- Front end of an inert display shape, shown under a helicopter's wing at exhibitions.
- It closes an aluminium tube, 190 mm outside and 186 mm inside, whose end is sawn square.
- From a few metres away, visitors should see four round dark recesses, evenly spaced round the centre. They are blind: nothing may open into the tube.
- No workings, wiring or moving parts.
- Load: its own weight, wind and handling.
- It stands outdoors for days and is painted with the tube.
- Two a year.

Nothing loads this cap, so light plywood will do, and the lathe makes it from a disc without tooling. Glued layers also hold their roundness better than a solid board, which matters in a close bore.

A plug 20 mm long and 185.85 mm across enters the 186 mm tube, which leaves a thin, even glue line. The 190 mm face, 20 mm thick, covers the tube's sawn edge. A 6 mm chamfer softens the rim, and another on the plug leads it in.

Four 50 mm recesses stand on a 104 mm circle, with 24 mm of wood between neighbours. They go in 12 mm and end in the drill's point, 15 mm deeper. At least 13 mm of plywood stays behind them, so the tube remains shut.

The model, in FreeCAD:

```python
"""Dummy nose."""

import math
import FreeCAD as App
import Part
from FreeCAD import Vector

BOND = 0.15
POD_D = 190


def circle_of(pcd, count, z=0, start=0):
    angles = [math.radians(start + 360 * k / count) for k in range(count)]
    return [Vector(pcd / 2 * math.cos(a), pcd / 2 * math.sin(a), z) for a in angles]


def turned(corners):
    """Revolves the section between the corners (r, z) and the axis."""
    points = [Vector(r, 0, z) for r, z in corners]
    section = Part.Face(Part.makePolygon(points + points[:1]))
    return section.revolve(Vector(0, 0, 0), Vector(0, 0, 1), 360)


def sunk(shape, places, d, depth):
    """Blind holes that end in a drill's point."""
    point = d / 2 / math.tan(math.radians(59))
    for place in places:
        bottom = place - Vector(0, 0, depth)
        hole = Part.makeCylinder(d / 2, depth, bottom)
        tip = Part.makeCone(0, d / 2, point, bottom - Vector(0, 0, point))
        shape = shape.cut(hole.fuse(tip))
    return shape


POD_WALL = 2
POD_CAP = 20
POD_PLUG, POD_DIMPLE, POD_DIMPLES = POD_D - 2 * POD_WALL - BOND, (50, 12), circle_of(104, 4, POD_CAP, 45)


def make_dummy_tail():
    edge = 6
    return turned([
        (0, -POD_CAP),
        (POD_PLUG / 2 - edge, -POD_CAP),
        (POD_PLUG / 2, -POD_CAP + edge),
        (POD_PLUG / 2, 0),
        (POD_D / 2, 0),
        (POD_D / 2, POD_CAP - edge),
        (POD_D / 2 - edge, POD_CAP),
        (0, POD_CAP),
    ])


cap = make_dummy_tail()

result = sunk(cap, POD_DIMPLES, *POD_DIMPLE)
Part.show(result)
```
